Wheel centre for a six-wheel toy rover of 1.45 kg: 600,000 a year. Measure from the wheel's mid-plane, outward positive.

The soft tyre is 56 mm across and 48 mm wide. It is hollow and sits on two beads, each 2.4 mm wide, from 20.6 to 23 on either side of the mid-plane. Its bore tapers from 39.8 mm at +23 to 39.0 mm at −23, and opens to a recess of 45 mm from +23 to the outer edge. Just inside that recess, five equal notches, 3 mm wide, run out to radius 21.5 between +20.4 and +23.

The axle is plain 4 mm steel, comes in from the chassis side and ends at +23.8. One wheel may take 0.6 N m if the others on its side lose grip. The axle's end must not show, and nothing may stand out beyond +32. Floors are dry and dusty.

The tyre must be stretched on and driven, and the axle gripped, by one light piece. I mould it in ABS as a cup, open toward the chassis.

Its barrel is 40 mm across at the back and 40.8 mm at the front, about 1 mm over the tyre's bore at both beads, so the tyre sits stretched. A flange of 44.6 mm fills the tyre's recess. Five lugs enter the notches: 0.6 N m at 20 mm radius is 30 N, or 6 N a lug.

The hub's bore is blind, with 1.8 mm of plastic over the axle's end. It is 3.94 mm and straight over its last 5 mm, where it grips the axle, and drafted from there to its mouth. Five ribs, about 1.5 mm thick at their roots, tie the hub to the barrel, whose wall is only about 1.2 mm near the open edge. The gate sits on the flange, where the tyre hides it. Ten scallops and ten dimples pattern the face.

On a plain axle this grip is too weak. At 0.06 mm of interference the hub presses on it with about 15 MPa when new; over 5 mm, at a friction of 0.2, that holds about 0.4 N m, and roughly half once the ABS has relaxed. At 0.6 N m the axle would turn in the wheel. So I ask the axle's designer for a straight knurl of 0.5 mm pitch from +14.3 to +22.8, 4.1 mm over its crests, which bites into the bore and still passes the axle's 4.16 mm bush. The bore suits it: the crests, about 25, bite 0.08 mm deep where it is straight and still 0.03 mm at the knurl's inner end, which gives their flanks about 14 mm² in all. 0.6 N m at 2 mm radius is 300 N, or about 21 MPa on the flanks; ABS yields at about 40 MPa.

The part in build123d (millimetres):

```python
"""Rim."""

import math
from build123d import *

WALL = 1.8
DRAFT = 1.0
TYRE_HALF = 24
RIM_R, RIM_FACE, HUB_FACE, SCALLOPS = 20, 24.9, 28, 10
LUGS = 5
AXLE_D = 4


def spot(axis, a, b, h):
    """The point (a, b) of an outline, at h along its axis."""
    return {"z": Vector(a, b, h), "y": Vector(a, h, b), "x": Vector(h, a, b)}[axis]


def polar(radius, angle, centre=(0, 0)):
    return centre[0] + radius * math.cos(math.radians(angle)), centre[1] + radius * math.sin(math.radians(angle))


def bearing(a, b):
    """The direction from a to b, in degrees."""
    return math.degrees(math.atan2(b[1] - a[1], b[0] - a[0]))


def rect(a0, a1, b0, b1, radius=0):
    return [(a0, b0, radius), (a1, b0, radius), (a1, b1, radius), (a0, b1, radius)]


def arc(centre, radius, start, end):
    """The corners of an arc about a centre."""
    count = math.ceil(abs(end - start) / 100)
    step = (end - start) / count
    return [(*polar(radius / math.cos(math.radians(step / 2)), start + (k + 0.5) * step, centre), radius) for k in range(count)]


def around(*circles):
    """The outline of a belt laid anticlockwise round circles (a, b, radius)."""
    normals = [bearing(p, q) - math.degrees(math.acos((p[2] - q[2]) / math.dist(p[:2], q[:2]))) for p, q in zip(circles, circles[1:] + circles[:1])]
    return [c for k, circle in enumerate(circles) for c in arc(circle, circle[2], normals[k - 1], normals[k - 1] + (normals[k] - normals[k - 1]) % 360)]


def outline(corners, h=0, axis="z", inset=0, least=0.2):
    """The sketch of an outline, moved inward by inset; a rounded corner keeps the least radius."""
    points = [Vector(*c[:2]) for c in corners]
    ways = [(q - p).normalized() for p, q in zip(points, points[1:] + points[:1])]
    sense = math.copysign(1, sum(p.cross(q).Z for p, q in zip(points, points[1:] + points[:1])))
    runs = []
    for corner, point, before, after in zip(corners, points, ways[-1:] + ways, ways):
        turn = math.atan2(before.cross(after).Z, before.dot(after))
        point += Vector(0, 0, sense).cross(before + after) * (inset / (1 + before.dot(after)))
        if len(corner) < 3 or not corner[2]:
            runs.append([point])
            continue
        radius = max(corner[2] - inset * sense * math.copysign(1, turn), least)
        reach = radius * math.tan(abs(turn) / 2)
        runs.append([point - before * reach, point + (after - before).normalized() * (radius / math.cos(turn / 2) - radius), point + after * reach])
    runs, edges = [[spot(axis, p.X, p.Y, h) for p in run] for run in runs], []
    for run, following in zip(runs, runs[1:] + runs[:1]):
        if len(run) == 3:
            edges.append(Edge.make_three_point_arc(*run))
        if (following[0] - run[-1]).length > 1e-5:
            edges.append(Edge.make_line(run[-1], following[0]))
    return Face(Wire(edges))


def profile(corners, inset=0):
    """The half section (radius, z) of a round piece, to revolve about Z."""
    return outline(corners, 0, "y", inset)


def prism(corners, start, end, axis="z", inset=0, taper=DRAFT, edge=0):
    """An extrusion that is widest at start and draws in toward end, where its edge may be rounded."""
    way = spot(axis, 0, 0, end - start)
    solid = Solid.extrude(outline(corners, start, axis, inset, 0.2 + way.length * math.tan(math.radians(taper))), way)
    if taper:
        sides = solid.faces().sort_by(Axis((0, 0, 0), way))[1:-1]
        solid = solid.draft(sides, Plane(spot(axis, 0, 0, start), z_dir=way), taper)
    return solid.fillet(edge, solid.faces().sort_by(Axis((0, 0, 0), way))[-1].edges()) if edge else solid


def turned(corners, at=(0, 0), axis="z", inset=0):
    """A body of revolution from its half section (radius, place along the axis)."""
    corners = [(c[0] or -inset, *c[1:]) for c in corners]
    return Solid.revolve(profile(corners, inset), 360, Axis.Z).transform_shape(Plane(spot(axis, *at, 0), spot(axis, 1, 0, 0), spot(axis, 0, 0, 1)).reverse_transform)


def cone(at, d, start, end, axis="z", taper=0.6, edge=0):
    """A pin or bore that is d across at its end, and wider by its draft at its start."""
    return turned([(0, start), (d / 2 + abs(end - start) * math.tan(math.radians(taper)), start), (d / 2, end, edge), (0, end)], at, axis)


def put(*solids, pair=False, within=None, mode=Mode.ADD):
    """Adds features to the piece in hand; pair repeats them on the right side, within trims them to a body."""
    solids = [*solids, *(s.mirror(Plane.XZ) for s in solids if pair)]
    add([part for s in solids for part in (s & within if within else s).solids()], mode=mode)


def cut(*solids, pair=False):
    put(*solids, pair=pair, mode=Mode.SUBTRACT)


def bends(body):
    """Each edge of a body with the sine of the bend across it, which is positive in an inside corner."""
    sides = {}
    for face in body.faces():
        for edge in face.edges():
            sides.setdefault(edge, []).append((face.normal_at(edge @ 0.5), edge % 0.5))
    return [(edge, normal.cross(run).dot(other[0][0])) for edge, ((normal, run), *other) in sides.items() if other]


def blend(piece, radius, where):
    """Rounds the inside corners of the piece in hand; where picks them by their middles."""
    fillet([edge for edge, bend in bends(piece.part) if bend > 0.05 and where(edge @ 0.5)], radius)


def seats(points, d, mouth, floor, axis="z", grip=3):
    """Bores for pins: straight where they grip, at the floor, and drafted from there to the mouth."""
    way, lead = math.copysign(1, mouth - floor), abs(mouth - floor) - grip
    return [turned([(0, floor), (d / 2, floor), (d / 2, floor + way * grip), (d / 2 + 0.02 + 0.01 * lead, mouth), (0, mouth)], at, axis) for at in points]


def lugs(play=0.0):
    lug = prism(rect(RIM_R - 1, RIM_R + 1.5 + play, -1.5 - play, 1.5 + play, 0.4), RIM_FACE - WALL + 0.3, 20.4 - 3 * play)
    return [lug.rotate(Axis.Z, 360 * k / LUGS) for k in range(LUGS)]


back, web = -TYRE_HALF + 1, RIM_FACE - WALL
outer = [(0, HUB_FACE - 2.2), (5.6, HUB_FACE - 2.2), (6.2, HUB_FACE), (12.8, HUB_FACE, 0.6), (16.8, RIM_FACE), (22.3, RIM_FACE, 0.6), (22.3, web), (RIM_R + 0.4, web), (RIM_R, back + 0.5), (RIM_R - 0.5, back), (0, back)]
inner = [(0, back), (RIM_R - 1.2, back), (RIM_R - 1.8, web, 1.1), (12.3, web, 1), (11.4, HUB_FACE - WALL, 1.1), (8, HUB_FACE - WALL, 1.1), (7.4, HUB_FACE - 4, 1), (3.8, HUB_FACE - 4, 1.1), (3.5, 2), (0, 2)]
spoke = prism(rect(3.2, RIM_R, -0.8, 0.8), HUB_FACE - 1, 4, taper=0.7)
room = (turned(inner) - [spoke.rotate(Axis.Z, 72 * k) for k in range(5)]).solid().rotate(Axis.Z, 18)
with BuildPart() as rim:
    revolve(profile(outer), Axis.Z)
    cut(room)
    blend(rim, 0.8, lambda at: at.Z > 5 and room.is_inside(at, 0.01))
    put(*lugs())
    # the axle's knurl, 4.1 over its crests, bites into the bore from z = 14.3 to 22.8
    cut(*seats([(0, 0)], AXLE_D - 0.06, 2, HUB_FACE - 4, grip=5), turned([(0, 2), (2.5, 2), (2, 2.6), (0, 2.6)]))
    scallop, dimple = cone((15.8, 0), 5.4, HUB_FACE, RIM_FACE + 0.1, taper=8), prism(around((19.2, 0, 1.4), (20.2, 0, 1.4)), RIM_FACE, RIM_FACE - 0.9)
    cut(*[shape.rotate(Axis.Z, 360 * (k + shift) / SCALLOPS) for shape, shift in ((scallop, 0), (dimple, 0.5)) for k in range(SCALLOPS)])

result = rim.part
```
